Design the housing of a winch's position gearbox. Origin: sensor axis, at the face the sensor's body is pushed up against; z up, mm. Sensor: body 9.5 square, 4.5 deep; neck 4 across, 2.4 high. It must neither turn nor drop. An idler of 8.6 diameter, z 1.9 to 5.7, runs on a 1.2 pin at (-4.9, 3.97), foot at z 0.5. Gears are acetal, meshing at 6.3 centres with 0.03 backlash; a 10 mm one turns on the axis from z 2.1. A lid lies at z 6, with a 1.3 peg at (6.6, 2.5) and a 1.7 screw at (6.6, -2.5). Two 1.7 screws from above, at (3.3, 6.4) and (-3.3, -6.4), carry everything. Room: x -9.3 to 8.7, y ±8.8, z above -6; corners beyond x 5.6, y ±7, rounded 0.4, are taken. Damp. Moulded holes hold 0.1. 15,000 yearly.

The housing sets two fine meshes. With 0.03 mm of backlash, centres that close by 0.03/(2 tan 20°) = 0.04 mm already bind. So the seats for the sensor's neck, 3.96 mm, and the idler's pin, 1.16 mm, are milled after moulding in one holding. The material is acetal like the gears, so heat and damp change centres and teeth alike.

Below the 1.2 mm floor a pocket, 9.6 mm square, takes the sensor. Four crush ribs in it stop the body from turning. Two hooks, 2.6 mm wide with sloped 0.45 mm barbs, draw it up against the floor without screws. Windows in the floor let the mould reach the barbs, so it stays a straight pull.

Above, 1 mm walls rise to the lid at 6 mm. They are left open round the idler, whose teeth would otherwise need a bigger box. Posts of 3.4 mm take the screws in 1.35 mm pilot holes, and one takes the lid's peg. The peg's hole, 1.34 mm, leaves it only 0.04 mm of play, finer than moulding holds, so it is milled in the same holding as the two seats.

CAD program (build123d, mm):

```python
"""Feedback housing. Origin: on the output axis, in the face that the sensor is pushed against.
It is of acetal like the gears, so that heat and damp change centres and teeth alike."""

from collections import namedtuple
from math import cos, radians, sin, tan
from build123d import *

CASE_W = 20.2
DRAFT = 0.6
SMALL_R = 0.25
WALL = 1.2
LEAD_IN = 0.3
FIT = 0.1  # play where a moulded face locates or runs
Gear = namedtuple("Gear", "module teeth shift backlash angle", defaults=[20])
FEEDBACK_PLAY = 0.03  # the whole backlash of a mesh, taken off the wheel
SPINDLE_PINION, IDLER_WHEEL = Gear(0.3, 15, 0.2, 0), Gear(0.3, 27, -0.2, FEEDBACK_PLAY)


def centres(pinion, wheel):
    return pinion.module * (pinion.teeth + wheel.teeth) / 2


END_PLAY = 0.05
GEAR_EDGE = 0.15
IDLER_ANGLE = 141
IDLER_X, IDLER_Y = (centres(SPINDLE_PINION, IDLER_WHEEL) * f(radians(IDLER_ANGLE)) for f in (cos, sin))
SNUG = 0.04
CRUSH_R, CRUSH = 0.3, 0.04  # crush ribs, and how far each is drawn into the face that it grips
Z_SENSOR = 12.7
Z_LID = 18.7
BOX_WALL = 1
BOX_OPENING = 1.5
BOX_OUTLINE = [(-7, 8.45, 4), (-7, -8.45, 3.7), (4.6, -8.45, 2), (8.45, -3.2, 2), (8.45, 3.2, 2), (4.6, 8.45, 2)]  # x, y, radius
BOX_MOUNTS, LID_SCREW_AT, LID_PEG_AT = [(3.3, 6.4), (-3.3, -6.4)], (6.6, -2.5), (6.6, 2.5)
BOX_SCREW_CLEAR = 1.9
BOX_SCREW_PILOT = 1.35
BOX_BOSS_D = 3.4
PEG_D = 1.3
PEG_PLAY = 0.04
POCKET_H, POCKET_WALL, POCKET_RIB_PITCH = 3, 0.85, 6.6  # four crush ribs keep the sensor from turning
HOOK_W, HOOK_GAP, BARB, BARB_L, BARB_SLOPE = 2.6, 0.8, 0.45, 1.3, 25  # two hooks draw it against the floor
IDLER_PIN_D = 1.2
IDLER_BOSS_D = 2.8
Z_IDLER_PIN = 13.2
Z_IDLER = 14.6
SENSOR_W = 9.5
SENSOR_H = 4.5
SENSOR_R = 0.6
SENSOR_NECK_D = 4
BARB_TOP = CRUSH - SENSOR_H + FIT / 2 * tan(radians(BARB_SLOPE))
BARB_TIP = BARB_TOP - BARB * tan(radians(BARB_SLOPE))
ON = (Align.CENTER, Align.CENTER, Align.MIN)
UNDER = (Align.CENTER, Align.CENTER, Align.MAX)


def level(z):
    return Plane.XY.offset(z)


def rounded_outline(corners, plane):
    """A closed outline through corners (u, v, radius)."""
    with BuildSketch(plane) as outline:
        Polygon(*[c[:2] for c in corners], align=None)
        for u, v, radius in corners:
            if radius:
                fillet(outline.vertices().sort_by_distance((u, v, 0))[0], radius)
    return outline.sketch


def drafted(sketch, high, end_r=0.0):
    """The sketch extruded up or down by high, narrowing by the draft; end_r rounds its far end."""
    with BuildPart() as prism:
        extrude(sketch, abs(high), dir=(0, 0, high))
        walls = [face for face in prism.faces() if abs(face.normal_at().Z) < 0.5]
        draft(walls, Plane(sketch.face().center(), z_dir=(0, 0, high)), DRAFT)
        if end_r:
            fillet(prism.edges().group_by(Axis.Z)[-1 if high > 0 else 0], end_r)
    return prism.part


def hook_windows():
    """Where the mould reaches through the floor to the barbs."""
    return GridLocations(0, SENSOR_W + FIT - BARB - LEAD_IN, 1, 2)


high, pocket, boss = Z_LID - Z_SENSOR, SENSOR_W + FIT, Z_IDLER - END_PLAY - Z_SENSOR
outline = rounded_outline(BOX_OUTLINE, Plane.XY)
with BuildPart() as housing:
    extrude(outline, WALL, dir=(0, 0, 1))
    with BuildSketch(level(WALL), mode=Mode.PRIVATE) as wall:
        add(outline)
        offset(amount=-BOX_WALL, mode=Mode.SUBTRACT)
        with Locations((-BOX_OPENING, -BOX_OPENING)):
            Rectangle(CASE_W, CASE_W, align=(Align.MAX, Align.MIN), mode=Mode.SUBTRACT)
        with Locations(*BOX_MOUNTS, LID_SCREW_AT, LID_PEG_AT):
            Circle(BOX_BOSS_D / 2)
    add(drafted(wall.sketch, high - WALL))
    with BuildSketch():  # pocket for the sensor
        RectangleRounded(pocket + 2 * POCKET_WALL, pocket + 2 * POCKET_WALL, SENSOR_R + POCKET_WALL)
        RectangleRounded(pocket, pocket, SENSOR_R, mode=Mode.SUBTRACT)
    extrude(amount=-POCKET_H)
    chamfer(housing.faces().sort_by(Axis.Z)[0].inner_wires()[0].edges(), SMALL_R)
    with GridLocations(SENSOR_W + 2 * (CRUSH_R - CRUSH), POCKET_RIB_PITCH, 2, 2):  # crush ribs, with pointed ends
        rib_h = POCKET_H - SMALL_R - 2 * CRUSH_R
        Cylinder(CRUSH_R, rib_h, align=UNDER)
        with Locations((0, 0, -rib_h)):
            Cone(CRUSH_R / 2, CRUSH_R, 2 * CRUSH_R, align=UNDER)
    Box(HOOK_W + 2 * HOOK_GAP, 2 * SENSOR_W, POCKET_H, align=UNDER, mode=Mode.SUBTRACT)
    with BuildSketch(Plane.YZ):  # hooks
        face, end = pocket / 2, BARB_TOP - BARB_L
        Polygon((face, 0), (face, BARB_TOP), (face - BARB, BARB_TIP), (face - BARB, BARB_TIP - SMALL_R), (face + GEAR_EDGE, end),
                (face + POCKET_WALL, end), (face + POCKET_WALL, 0), align=None)
        mirror(about=Plane.YZ)
    extrude(amount=HOOK_W / 2, both=True)
    with hook_windows():
        Box(HOOK_W, BARB + LEAD_IN, WALL, align=ON, mode=Mode.SUBTRACT)
    with Locations(Plane(Plane.XY.origin, z_dir=(0, 0, -1))):
        CounterSinkHole((SENSOR_NECK_D - SNUG) / 2, SENSOR_NECK_D / 2 + GEAR_EDGE, WALL, 90)
    with Locations((IDLER_X, IDLER_Y, boss)):
        Cylinder(IDLER_BOSS_D / 2, boss, align=UNDER)
        CounterSinkHole((IDLER_PIN_D - SNUG) / 2, IDLER_PIN_D / 2 + FIT, Z_IDLER - END_PLAY - Z_IDLER_PIN, 90)
    with Locations((0, 0, high)):
        with Locations(*BOX_MOUNTS, LID_SCREW_AT):
            CounterSinkHole(BOX_SCREW_PILOT / 2, BOX_SCREW_CLEAR / 2, high, 90)
        with Locations(LID_PEG_AT):
            CounterSinkHole((PEG_D + PEG_PLAY) / 2, BOX_SCREW_CLEAR / 2, high, 90)

result = housing.part
```
